One finger on this release button frees the latch lever of a drive tray. The button rocks on a 2 mm pin in a housing 6.7 high; from the pin, the lever's barb presents its catching face 10.5 ahead, from 2 mm on the lever's side to 0.4 beyond the pin, and pulls forwards on it with 5 N. That face leans 5 degrees. On the other side the housing's wall stands 14.1 away; it ends 10 ahead of the pin, and in front of that the side is open. Behind the pin, a rib 4 back and 3.2 to that side can serve as a rest stop, and the housing's back wall is at 7.9. A spring, 4.8 across, stands on that wall 9.6 to the same side, its axis 0.7 below the middle of the housing's height; it is 10.5 long as fitted, with 4.2 N and 2 N/mm. The tray's face lies up to 21.2 ahead. The finger should need 12 N at most. Flame class V-0; 100,000 a year.

The button is a rocker, moulded in PC-ABS V0 along its pin, 6.4 thick and hollow from below, with a pocket for the spring.

Its hook covers 2 mm of the barb. The pull acts 0.6 to the lever's side of the pin, which would turn the hook off a square face. The hook follows the 5 degree lean, and the pull then holds it in.

A tail rests on the rib under the spring's push. Pressed, the button frees the barb at about 10 degrees. At 15 degrees the front end of its flank meets the housing; the flank is set back elsewhere, so it touches nowhere else.

At release the spring gives 7.6 N on an arm of 9.9, or 75 Nmm. The nose of the face, farthest from the lever, then needs about 5 N and the middle 9 N, before friction. On the inner 5 mm, nearly in line with the pin, it takes more than the 12 N allowed. The raised nose invites the finger to the right place.

The part in CadQuery (millimetres):

```python
"""Button."""

from math import cos, radians, sin, tan
import cadquery as cq

DRAFT = 0.6
WALL = 1.5
NEAR_Y = -53.5
FAR_Y = 54.3
FRONT = [(-28.2, NEAR_Y), (-31.9, -38), (-33, -23), (-31, 0), (-28.2, FAR_Y)]
SLOT_Z = 19.7
SLOT_END = -22
BOX_BACK, BOX_Y, TAIL_RIB = -4.1, (20, 44.3), -8  # inside of the button's housing, and the front of the rib that stops its tail
PIN_D = 2
PIN_PLAY = 0.15
LEVER_H = 6.4
LEVER_Z = SLOT_Z - LEVER_H / 2
LEVER_BACK = -22.5
LEVER_TIP = 28.2
BARB_Y = (20.8, 30.6)
UNDERCUT = tan(radians(5))
BUTTON_FACE = [(-31.8, 42.2, 0.5), (-33.2, 41, 0.5), (-30.9, 37, 8), (-30.3, 32.5, 8), (-28.2, LEVER_TIP + 0.4, 0.5)]
BUTTON_PIVOT, BUTTON_HUB, BUTTON_TURN, CATCH = (-12, 30.2), 2.2, 15, 2
TAIL_Y = BUTTON_PIVOT[1] + BUTTON_HUB + 1
FLANK_Y = 43.5  # beside the spring's pocket; abreast of the pin the flank swings clear of the housing
SPRING_D = 4.8
SPRING_Y = 39.8
SPRING_Z = 19
SPRING_SEAT = -14.6


def outline(corners, inset=0, z=0):
    """A wire at height z through counterclockwise corners (u, v) or (u, v, radius), moved in by inset."""
    points = [cq.Vector(c[0], c[1], z) for c in corners]
    bends = []
    for i, c in enumerate(corners):
        into = (points[i] - points[i - 1]).normalized()
        out = (points[(i + 1) % len(points)] - points[i]).normalized()
        half = into.getAngle(out) / 2
        side = (out - into).normalized()
        sign = 1 if into.cross(out).z > 0 else -1
        corner = points[i] + side * (sign * inset / cos(half))
        if len(c) == 3:
            radius = c[2] - sign * inset
            reach = radius * tan(half)
            middle = corner + side * (radius / cos(half) - radius)
            bends.append((corner - into * reach, middle, corner + out * reach))
        else:
            bends.append((corner,))
    edges = []
    for i, bend in enumerate(bends):
        edges.append(cq.Edge.makeLine(bends[i - 1][-1], bend[0]))
        if len(bend) == 3:
            edges.append(cq.Edge.makeThreePointArc(*bend))
    return cq.Wire.assembleEdges(edges)


def span(u0, u1, v0, v1):
    """The corners of a rectangle."""
    return [(u0, v0), (u1, v0), (u1, v1), (u0, v1)]


def turned(point, pivot, angle):
    """A point in plan, turned about a pivot."""
    u, v, a = point[0] - pivot[0], point[1] - pivot[1], radians(angle)
    return pivot[0] + u * cos(a) - v * sin(a), pivot[1] + u * sin(a) + v * cos(a)


def drafted(corners, height, angle=DRAFT):
    """An outline in the tray's own x and y, extruded with walls that lean in by angle, with the button's pivot at the origin."""
    wires = [outline(corners), outline(corners, height * tan(radians(angle)), height)]
    solid = cq.Solid.makeLoft(wires, True)
    return cq.Workplane(obj=solid).translate((-BUTTON_PIVOT[0], -BUTTON_PIVOT[1], 0))


def catch_face(y):
    """The point at y of the face on which barb and hook meet."""
    return LEVER_BACK - (y - LEVER_TIP) * UNDERCUT, y


def button_plan():
    """The button in plan. Hook."""
    (x, y), back = BUTTON_PIVOT, SPRING_SEAT + 2
    hook = [(*catch_face(BARB_Y[1] - CATCH), 0.2), catch_face(BARB_Y[1] + 0.6)]
    tail = [(x, y - BUTTON_HUB - 0.15, BUTTON_HUB), (BOX_BACK - 1, y - 0.3, 0.8), (BOX_BACK - 1, TAIL_Y, 0.5), (back, TAIL_Y, 1)]  # rests on the housing's rib
    stop = turned((SLOT_END + 1, BOX_Y[1] + 0.05), BUTTON_PIVOT, BUTTON_TURN)  # only the flank's front end meets the housing when pressed
    return BUTTON_FACE + hook + tail + [(back, FLANK_Y, 0.5), (SPRING_SEAT, FLANK_Y, 2), (*stop, 2), (FRONT[-1][0], SPRING_Y - 0.3, 1)]


def button_body():
    """The button before it is cored out from below."""
    return drafted(button_plan(), LEVER_H).faces(">Z").edges().fillet(0.15)


half = SPRING_D / 2 + 0.3
seat = SPRING_SEAT - WALL
hollow = [(-27.4, 30.2, 0.5), (-24.3, 30.2, 0.5), (-24.3, 33, 1), (seat - 0.4, 30.7, 0.5), (seat, 41.7, 0.5), (-24.3, 40.1, 1), (-27.8, 37.8, 1),
          (-29.4, 38.6, 0.5), (-28.8, 32.8, 5)]
pocket = span(SPRING_SEAT, TAIL_RIB, SPRING_Y - half, SPRING_Y + half)

# hollow and spring pocket
button = (
    button_body()
    .cut(drafted(hollow, LEVER_H - WALL))
    .cut(drafted(pocket, SPRING_Z - LEVER_Z + half))
)

result = (
    button.copyWorkplane(cq.Workplane("XY", origin=(0, 0, LEVER_H)))
    .pushPoints([(0, 0)])
    .cskHole(PIN_D + PIN_PLAY, PIN_D + 0.6, 90)
)
```
